In a cartridge shaft seal, a spring-loaded ceramic ring must turn with the shaft sleeve yet slide along it. This part carries the torque. Heights count from the upper face of the sleeve's bottom lip, on which it stands.

- **Sleeve foot:** above the 33 mm lip, a straight knurl 30.08 mm across, 6 mm high with a 1 mm chamfer at its top.
- **Spring and washer:** 28.5 and 29.4 mm across, between 6 and 22 mm up. They must move freely.
- **Ceramic ring:** from 22 to 34 mm up, with a 32.6 mm outside. Two opposite notches, 5.2 mm wide, run its full height from radius 14.6 mm outward.
- **Travel:** while the seal is being set, the sleeve sits 2.5 mm lower against the ring. Later the ring creeps upward as it wears.
- **Torque:** about 1.1 N m at a dry start; 2,920 rpm.
- **Way in and out:** a 34 mm threaded hole.
- 6,000 a year, in water to 90 °C.

There are only a few millimetres between the spring and the 34 mm hole, so the driver is a thin tube round the spring: 33 mm outside, 30 mm inside. It is turned from stainless 316, which suits constantly wet, hot parts.

The 30 mm bore presses over the 30.08 mm knurl, which holds it without screws or welding. The same bore leaves the 28.5 mm spring 0.75 mm a side.

The closed part of the tube is 19 mm high. Above it, everything is milled away except two fingers, 5 mm wide and 8 mm long. They end at 27 mm, so they stand 5 mm deep in the ceramic ring's notches. With the sleeve 2.5 mm lower, 2.5 mm still engages. The notches are open along their height, so the ring can slide as it wears.

At 1.1 N m each finger pushes with 1,100/(2 × 15.7) = 35 N. Acting 5.5 mm above the root, that bends it with 35 × 5.5/(1.5 × 5²/6) = 31 MPa, which is little for 316.

The model, in OpenSCAD:

```openscad
// Seal driver.

$fn = 96;

SEAL_THREAD = 36;
SEAL_EDGE = 0.3;
DRIVER_D = 33;
DRIVER_BORE = 30;
DRIVER_H = 19;
FINGER_W = 5;
FINGER_H = 8;
eps = 0.01;

module tube(outer, bore, length, edge) {
    ro = outer / 2;
    ri = bore / 2;
    rotate_extrude()
        polygon([
            [ri + edge, 0],
            [ro - edge, 0],
            [ro, edge],
            [ro, length - edge],
            [ro - edge, length],
            [ri + edge, length],
            [ri, length - edge],
            [ri, edge]
        ]);
}

// What is milled off a ring's end to leave two fingers.
module finger_gaps(height) {
    for (a = [90, 270])
        rotate([0, 0, a])
            translate([FINGER_W / 2, -SEAL_THREAD / 2, 0])
                cube([SEAL_THREAD, SEAL_THREAD, height + eps]);
}

difference() {
    tube(DRIVER_D, DRIVER_BORE, DRIVER_H + FINGER_H, SEAL_EDGE);
    translate([0, 0, DRIVER_H])
        finger_gaps(FINGER_H);
}
```
